Stretched silicone loops open the arms of a drifting float. Each loop needs a post on the hub to pull from.

- The post stands on a polycarbonate lid 4 mm thick, through a 6 mm hole. Under the lid is an aluminium ring with an M4 thread 9 mm deep, whose first millimetre is opened to 4.5 mm.
- The loop's cord is 3 mm thick. Its middle must sit 7.5 mm above the lid, so that it clears the rim while the arm is open.
- Pull: 19 N with the arm open. With the arm folded for storage allow 70 N, mostly sideways but about 35 degrees downward, as the loop then bends over the lid's rounded rim.
- The polycarbonate must not be crushed, and the cord must meet no edge.
- One year in salt water.
- Eight posts per float, 12,000 a year.

Twelve thousand a year suits cold heading. Shank and shoulder are extruded, the head is upset with its 2.5 mm hexagon socket, the thread is rolled, and only the waist is turned. Stainless 316 is chosen for the salt water. Wet, it would make the aluminium round it corrode, so the thread is filled with a locking sealant that is safe on polycarbonate and keeps the sea out.

A shoulder 5.5 mm across and 4 mm long passes through the lid and stops on the ring. Tightening therefore loads metal on metal and not the polycarbonate.

The head is 7 mm across and 11 mm high. Its waist, centred at 7.5 mm, narrows to 5 mm with a 3 mm radius, so the cord centres itself on a round surface while the arm is open. Folded, the cord pulls about 35 degrees downward, and the waist leads a freely sliding cord down only about 20. Over the other 15 degrees or so it bends over the waist's lower rim, which would meet it as a sharp corner if left plain. That rim is therefore rounded to 1 mm, in the same turning.

The folded load acts 11.5 mm above the ring and 12.5 mm above the first thread that holds: 70 N, taken as wholly sideways, gives 0.88 N m there. If the thread's core, 3.14 mm across, took it all, that would be about 290 MPa. The metal is hardened by cold forming, and the seated shoulder takes part of the moment.

CAD program (CadQuery, mm):

```python
"""Anchor pin. Its shoulder stops on the hub ring, so that tightening does not crush the top plate; its round waist keeps a band high over the plate's rim."""

import math

import cadquery as cq

LEAD_IN = 0.5
PLATE_T = 4
ANCHOR_SHOULDER_D = 5.5
ANCHOR_D, ANCHOR_H, NECK_D, WAIST_Z, WAIST_R = 7, 11, 5, 7.5, 3
WAIST_RIM_R = 1
ANCHOR_SHANK_L, ANCHOR_SOCKET_AF, ANCHOR_SOCKET_L = 11, 2.5, 2.2

r, shoulder = ANCHOR_D / 2, ANCHOR_SHOULDER_D / 2
pin = (
    cq.Workplane("XZ")
    .polyline([(0, -ANCHOR_SHANK_L), (2 - LEAD_IN, -ANCHOR_SHANK_L), (2, LEAD_IN - ANCHOR_SHANK_L), (2, -PLATE_T), (shoulder, -PLATE_T), (shoulder, 0),
               (r, 0), (r, ANCHOR_H - LEAD_IN), (r - LEAD_IN, ANCHOR_H), (0, ANCHOR_H)])
    .close()
    .revolve(360, (0, 0, 0), (0, 1, 0))
    .cut(cq.Workplane(obj=cq.Solid.makeTorus(NECK_D / 2 + WAIST_R, WAIST_R, cq.Vector(0, 0, WAIST_Z))))
)
# With the arm folded, the band bends down over the waist's lower rim.
pin = pin.edges(cq.selectors.BoxSelector((-1, -1, 1), (1, 1, WAIST_Z - 1))).fillet(WAIST_RIM_R)
socket = (
    cq.Workplane("XY", origin=(0, 0, ANCHOR_H))
    .polygon(6, ANCHOR_SOCKET_AF / math.cos(math.pi / 6))
    .extrude(-ANCHOR_SOCKET_L)
)

result = pin.cut(socket)
```
